When a rented quadcopter of 0.8 kg flies into something nose first, the front edge of its floor plate would chip. This part shields that edge.

Datum: midway between two screw holes, on the plate's underside; y forward, z up.

- Plate: 2.5 mm thick, 31 mm wide. Its front edge is at y = 5.9 in the middle and falls to about 3.8 at the corners.
- Two M3 x 12 button screws at x = ±12, y = 0 pass up through this part and the plate into posts with 8 mm of thread. At least 5 mm must engage. The screws go in with a threadlocker that is safe for plastics.
- The screw heads are 1.65 mm high, and the ground is 6.7 mm below the plate. Nothing may touch it.
- Outdoor use, on wet grass and concrete.
- 5,000 a year.

A hard part would pass the blow on, so this one is TPU, injection moulded. It is a pad under the plate with a lip that rises in front of the edge.

The pad is 3.2 mm thick. With the plate that uses 5.7 mm of the screw and leaves 6.3 mm in the post's thread. Below it, pad and head take 4.85 of the 6.7 mm to the ground, so 1.85 mm stays free.

The lip is as high as the plate is thick, 2.5 mm, and about 2.7 mm deep in the middle, where a blow comes first. It follows the plate's edge with 0.2 mm of play and stops 14.2 mm from the centre line on each side. The pad reaches back round both screws, whose holes are 3.4 mm. TPU creeps under the heads, so the screws lose their pull in time, and it is the threadlocker that keeps them from shaking out. The outline has 1.5° of draft, up and down from the plane where pad and lip meet.

CAD program (CadQuery, mm):

```python
"""Bumper. The origin is 71 mm behind the brief's datum and 3.2 mm below it, level with the pad's underside; y forward, z up."""

import math
import cadquery as cq

DRAFT = 1.5
LOWER_T = 2.5
M3_FREE = 3.4
STANDOFF_X = 12
STANDOFF_END_Y = 71
BODY_HALF_W = 15.5
LOWER_OUTLINE = [(0, -15.3, 2), (11.5, -24.3, 5), (24, -27.6, 4), (29, -21.3, 4), (15.3, 4.5, 1.5), (30.2, 19.7, 6.5),
                 (BODY_HALF_W, 38.5, 25), (BODY_HALF_W, 74.8, 2), (0, 77, 12)]
BUMPER_T = 3.2
BUMPER_OUTLINE = [(0, 72.2, 3), (11.5, 66, 4), (15.8, 69, 4), (15.8, 76.6, 4), (0, 81.4, 36)]
LIP_HALF_W = 14.2
BUMPER_EDGE = 0.5
LIP_PLAY = 0.2


def whole(half):
    """The corners of an outline that is symmetric about the y axis."""
    return half + [(-x, y, r) for x, y, r in reversed(half) if x]


def blends(corners):
    """Round an outline, each corner's arc: its start and end."""
    points, arcs = [cq.Vector(x, y) for x, y, _ in corners], []
    for k, corner in enumerate(points):
        come, go = (corner - points[k - 1]).normalized(), (points[(k + 1) % len(points)] - corner).normalized()
        leg = corners[k][2] * math.tan(come.getAngle(go) / 2)
        arcs.append((corner - come * leg, corner + go * leg))
    return arcs


def rounded(corners):
    """The outline through the corners, each with its radius, drawn on the seat."""
    arcs = blends(corners)
    sketch = seat.moveTo(arcs[-1][1].x, arcs[-1][1].y)
    for start, end in arcs:
        sketch = sketch.lineTo(start.x, start.y).tangentArcPoint((end.x, end.y), relative=False)
    return sketch.close()


def pair(x, y):
    return [(x, y), (-x, y)]


def new_seat():
    return cq.Workplane("XY").workplane(offset=BUMPER_T)


seat = new_seat()
lip = rounded(whole(BUMPER_OUTLINE)).extrude(LOWER_T, taper=DRAFT).faces(">Z").edges().fillet(BUMPER_EDGE)

# all but the lip lies under the lower plate
seat = new_seat()
lower = rounded(whole(LOWER_OUTLINE)).offset2D(LIP_PLAY).extrude(LOWER_T)
sides = (
    new_seat()
    .pushPoints(pair(LIP_HALF_W + BODY_HALF_W / 2, STANDOFF_END_Y))
    .rect(BODY_HALF_W, 2 * BODY_HALF_W)
    .extrude(LOWER_T)
)

seat = new_seat()
pad = rounded(whole(BUMPER_OUTLINE)).extrude(-BUMPER_T, taper=DRAFT)
holes = cq.Workplane("XY").pushPoints(pair(STANDOFF_X, STANDOFF_END_Y)).circle(M3_FREE / 2).extrude(BUMPER_T)

bumper = (
    lip.cut(lower)
    .cut(sides)
    .union(pad)
    .faces("<Z").edges().chamfer(BUMPER_EDGE)
    .cut(holes)
)

result = bumper
```
